- Guides a 4.95 mm stainless rod where it leaves an air cylinder.
- Also the closed stop of a gripper: a bronze crosshead lands on its top at every cycle, with up to 236 N.
- Housing: a 7.00 mm hole in an aluminium floor, open from above. Datum is that floor.
- The stopping face must stand 0.8 mm above the floor, because it sets how far the toggle locks.
- The lower end, 4.95 mm below the floor, closes the groove of a rod seal and backs the seal's heel.
- It stays in place when the seal is changed.
- Greased, no oil in the air. 500 a year.

Two jobs meet in one place, so one turned piece does both. The sleeve guides the rod, and a flange 9 mm across and 0.8 mm thick takes the landing. Its face spreads 236 N to under 10 MPa and keeps the blows off the aluminium floor.

The outside is 7.03 mm, a 0.03 mm press in the housing. The flange stops it at the right depth, which also puts the lower end exactly on the seal's groove. The bore is turned to 5.00 mm, 0.05 mm over the rod. The press closes it by nearly 0.02 mm, so the rod has about 0.03 mm once the bush is in, and still runs freely.

Phosphor bronze runs on the stainless rod with only grease. Outside and bore are finished in one chucking, so the rod stays central in its seal. A 0.2 mm chamfer at the lower end helps it start into the hole.

CAD program (build123d, mm):

```python
"""Rod bush. The flange's underside is z = 0."""

from build123d import *

BODY_H = 57.15
SLOT_DEPTH = 22
SLOT_FLOOR = BODY_H - SLOT_DEPTH
BORE_TOP = 26.4
SEAL_LEDGE = 1
SEAL_GROOVE_L = 2.8
BUSH_SEAT, BUSH_PRESS, BUSH_FLANGE_D, BUSH_FLANGE, BUSH_CHAMFER = 7, 0.03, 9, 0.8, 0.2  # its flange lies on the slot's floor, and is the closed stop
ROD_D = 5
BOTTOM = (Align.CENTER, Align.CENTER, Align.MIN)
TOP = (Align.CENTER, Align.CENTER, Align.MAX)
SEAL_LOW = BORE_TOP + SEAL_LEDGE
SEAL_TOP = SEAL_LOW + SEAL_GROOVE_L
BUSH_L = SLOT_FLOOR - SEAL_TOP

with BuildPart() as bush:
    Cylinder((BUSH_SEAT + BUSH_PRESS) / 2, BUSH_L, align=TOP)
    Cylinder(BUSH_FLANGE_D / 2, BUSH_FLANGE, align=BOTTOM)
    Hole(ROD_D / 2)
    ends = bush.edges().filter_by(GeomType.CIRCLE).group_by(Axis.Z)
    chamfer(ends[0] + ends[-1], BUSH_CHAMFER)

result = bush.part
```
